At every stitch a sewing machine's looper shaft slides 2.6 mm lengthwise, so that the looper passes first behind the needles and then in front. A short link pulls and pushes it from the feed lever.

The link joins two parallel studs, 43.5 mm apart: one on the lever, one on a sleeve round the looper shaft. Each stud has a hardened shoulder 5.97 mm thick and 3.2 mm long between its head and the face behind. The link rocks a few degrees at up to 4,200 strokes a minute, in a closed arm with no oil supply. Play at the studs shows up directly as looper error.

In a jam the motor can load the link with 2.1 kN. We build 300 machines a year with one link each.

With no oil supply, steel eyes would soon wear on the studs. I press an oil-soaked sintered bush, 6 × 8 × 3 mm, into each end, so the link's eyes are 8 mm.

Plate of 3.04 mm suits those bushes and leaves 0.16 mm of side play on the 3.2 mm shoulders. The link is laser-cut from C45, both eyes are reamed at 43.5 mm centres, and it is blackened.

The ends are 11 mm across. That leaves 1.5 mm of steel on each side of a bush, or 9.1 mm² together. A jam of 2.1 kN stresses it to 230 MPa, below C45's yield of about 340 MPa. Narrower ends would lose that margin quickly. The sides run straight from end to end, so the middle is stronger than the eyes, and at this length the strip won't buckle.

CAD program (CadQuery, mm):

```python
"""Avoid link."""

import math
import cadquery as cq

LINK = 3.04

FEED_LEVER = (301.5, 84)
FEED_ARM = 18
LOOPER_Z = FEED_LEVER[1] - FEED_ARM
AVOID_PIN = (FEED_LEVER[0], LOOPER_Z)
SLEEVE_PIN = (258, LOOPER_Z)

length = math.dist(AVOID_PIN, SLEEVE_PIN)
t = LINK
r = 5.5
d = 8

ends = [(0, 0), (length, 0)]

result = (
    cq.Workplane("XY")
    .moveTo(length / 2, 0)
    .slot2D(length + 2 * r, 2 * r)
    .pushPoints(ends)
    .circle(d / 2)
    .extrude(t)
)
```
